Pupils fly this racing quadcopter into gates, and its camera's lens stands ahead of the frame, open to a pole that comes between the propellers. The piece wanted here joins the camera to the upright plate behind it and softens the blow. Its datum is the lens axis, with y upward.

- Camera board: 32 mm square, 11 g with its lens.
- On the board's back, a socket 7 mm wide, 4 mm high and 4 mm deep sits at the centre. Two screw heads, 4 mm across and 1.6 mm deep, are at (0, ±10).
- The lead leaves the socket rearward, through a 16 mm hole in the plate on the same axis.
- The plate is flat and 35 mm wide.
- A nose-first stop pulls the camera forward with 3.4 N, and it must stay on.
- The socket must not strike the plate's plane before this piece has yielded by 2 mm.

100 a year.

I fix the camera with foam alone, stuck to both faces, so that a hit on the lens is taken by a soft layer and not by screws in the board.

The thickness follows from the socket: 4 mm deep, plus 2 mm to yield, makes 6 mm. The pad is 30 mm square, which keeps it 1 mm inside the board all round.

A 16 mm hole in the middle matches the one in the plate and gives the socket and lead a clear way out. An upright slot, 5 mm wide and 25 mm long, crosses it and clears the two 4 mm screw heads; without it they would hold the board off the adhesive. The slot ends 2.5 mm from the pad's edge, so the rim stays closed.

About 650 mm² of foam remains. Against 3.4 N that is 0.005 MPa, a light load for the adhesive. The openings and outline are cut by laser in one pass.

The model, in CadQuery:

```python
"""Camera foam."""

import cadquery as cq

SIDES = (-1, 1)
PLATE_HOLE = 16
CAMERA_FOAM_W = 30
CAMERA_FOAM_T = 6
LUGS = [(0, side * 10) for side in SIDES]


def make_pad(width, length, thickness):
    """The plain pad, its corners rounded to 1 mm, before the openings are cut."""
    return (
        cq.Workplane("XY")
        .box(width, length, thickness, centered=(True, True, False))
        .edges("|Z")
        .fillet(1)
    )


foam = make_pad(CAMERA_FOAM_W, CAMERA_FOAM_W, CAMERA_FOAM_T)
foam = foam.cut(cq.Workplane("XY").circle(PLATE_HOLE / 2).extrude(CAMERA_FOAM_T))
foam = foam.cut(
    cq.Workplane("XY")
    .slot2D(2 * LUGS[1][1] + 5, 5, 90)  # room for the lens holder's screws
    .extrude(CAMERA_FOAM_T)
)

result = foam
```
